Two of these links on each model helicopter, 20,000 a year, join the swashplate's turning ring to the levers that steer the flybar. One end hinges on a flanged brass bush, 4.45 mm in diameter with 8.2 mm between its faces. The other end snaps over a 5 mm ball, 21 mm from the hinge; the ball's axis is square to both the hinge and the link, and its centre stands 3.5 mm off its seat. The link also drags the ring round with the rotor at 1,558 rpm, so tilt on the hinge should move the ball sideways by less than 0.2 mm. A stalled servo loads it with about 25 N.

A ball that snaps in and a hinge that runs dry both suit acetal, moulded with a pin for the hinge. The bore is then reamed to 4.5 mm.

The hub fills the bush's length with 8 mm and leaves 0.2 mm of end play. With 0.05 mm of play on the bush, tilt can move the ball sideways by 0.05 x 21 / 8 = 0.13 mm. A 4 mm hub would give 0.26 mm, which is too much.

The socket is a 5.04 mm sphere with a 4.66 mm mouth, so the ball is held by a lip all round. The eye is only 2.2 mm thick, which lets it tilt on the ball without touching the seat. Between the ends runs a 4 x 4 mm bar. At 25 N the eye sees about 5 MPa.

CAD program (CadQuery, mm):

```python
"""Swing link. Hinged about Y at the origin, with a ball socket across that at its other end."""

import math
import cadquery as cq

LEVER_T = 4
LONG_HUB = 8
LEVER_BORE = 4.5
EYE_D, EYE_T, SOCKET_D, SOCKET_MOUTH = 7.5, 2.2, 5.04, 4.66
SWING_LINK_L = 21


def arm(xa, xb, da, db):
    """Two circles and their tangents."""
    ra, rb = da / 2, db / 2
    c = (ra - rb) / (xb - xa)
    s = math.sqrt(1 - c**2)
    return (
        cq.Workplane("XY")
        .moveTo(xa + ra * c, -ra * s)
        .lineTo(xb + rb * c, -rb * s)
        .threePointArc((xb + rb, 0), (xb + rb * c, rb * s))
        .lineTo(xa + ra * c, ra * s)
        .threePointArc((xa - ra, 0), (xa + ra * c, -ra * s))
        .close()
    )


def ball_socket(at):
    """The seat that snaps over a 5 mm link ball."""
    mouth = cq.Workplane("XY", origin=at).circle(SOCKET_MOUTH / 2).extrude(4, both=True)
    return cq.Workplane("XY", origin=at).sphere(SOCKET_D / 2).union(mouth)


lever_l = SWING_LINK_L - 7 - 2

link = (
    cq.Workplane("XZ")
    .circle(7.5 / 2)
    .extrude(LONG_HUB / 2, both=True)
    .union(cq.Workplane("XY").box(lever_l, LEVER_T, 4).translate((2 + lever_l / 2, 0, 0)))
    .union(arm(SWING_LINK_L - 9, SWING_LINK_L, LEVER_T - 0.2, EYE_D).extrude(EYE_T / 2, both=True))
    .cut(cq.Workplane("XZ").circle(LEVER_BORE / 2).extrude(LONG_HUB, both=True))
    .cut(ball_socket((SWING_LINK_L, 0, 0)))
)

result = link
```
